A valve's plunger moves inside a slotted housing. We want a small marker on it that people can see and a sensor can detect. It also keeps the plunger from turning. Origin: the plunger's axis at the marker's mid-height, valve shut, seen from the front.

- Plunger: a flat 5 mm in front of the axis and 5.8 mm high, with an M2 thread 5.5 mm deep in its centre.
- Housing: slot 6.2 mm wide, centred on the axis, ending 6.5 mm above the origin. The housing's flat front face is 13.3 mm in front of the axis.
- Sensor bracket: stands in front of that face and begins 8.9 mm to the left. The sensor looks for a target between slot and bracket.

The marker rises 2.5 mm with the plunger. There is no load beyond light rubbing in the slot. We need 300 a year, for indoor use up to 120 °C.

With only light rubbing to bear, the marker can be a small block of 6061, milled and anodised blue so that it shows against the housing.

The block is 6 mm wide, with 0.1 mm of play on each side of the slot, which stops the plunger turning. It is 5.6 mm high, so it sits between the edges of the plunger's 5.8 mm flat and can't swing on its single screw. At full lift its top is at 5.3 mm, below the slot's end at 6.5 mm.

It reaches 15 mm out from the axis. There a finger, 1.5 mm thick and 3.7 mm high, turns left to 7.5 mm. It runs 0.2 mm in front of the housing and stops 1.4 mm short of the bracket. The finger's inside corner has a 1 mm radius for the cutter. A 4.3 mm counterbore, 2.2 mm deep, sinks the M2 screw's head.

The part in CadQuery (millimetres):

```python
"""Flag, drawn on its back: z = 0 is its seat on the plunger's flat, 5 mm in front of the axis; z points to the front and y up."""

import cadquery as cq

FLAG_SEAT = 5
FLAG_W = 6
FLAG_H = 5.6
FLAG_FRONT = 15
FLAG_CORNER = 0.6
FINGER_H, FINGER_T, FINGER_END = 3.7, 1.5, -7.5
FLAG_CLEAR = 2.2
FLAG_CBORE = 4.3
FLAG_CBORE_H = 2.2
FLAG_R = 1
FLAG_L = FLAG_FRONT - FLAG_SEAT
FLAG_OUTLINE = [(FINGER_END, -FLAG_H / 2), (FLAG_W / 2 - FLAG_CORNER, -FLAG_H / 2), (FLAG_W / 2, FLAG_CORNER - FLAG_H / 2), (FLAG_W / 2, FLAG_H / 2 - FLAG_CORNER),
                (FLAG_W / 2 - FLAG_CORNER, FLAG_H / 2), (FLAG_CORNER - FLAG_W / 2, FLAG_H / 2), (-FLAG_W / 2, FLAG_H / 2 - FLAG_CORNER),
                (-FLAG_W / 2, FINGER_H - FLAG_H / 2), (FINGER_END, FINGER_H - FLAG_H / 2)]

flag = (
    cq.Workplane("XY")
    .polyline(FLAG_OUTLINE)
    .close()
    .extrude(FLAG_L)
    .edges(cq.selectors.NearestToPointSelector((*FLAG_OUTLINE[7], FLAG_L / 2)))
    .fillet(FLAG_R)
)

# leaves the finger in front of the housing
flag = flag.cut(
    cq.Workplane("XY", origin=(-FLAG_W / 2 - FLAG_W, 0, 0))
    .box(FLAG_W, 2 * FLAG_H, FLAG_L - FINGER_T, centered=(False, True, False))
)

flag = (
    flag.faces(">Z")
    .workplane(origin=(0, 0, FLAG_L))
    .cboreHole(FLAG_CLEAR, FLAG_CBORE, FLAG_CBORE_H)
)

result = flag
```
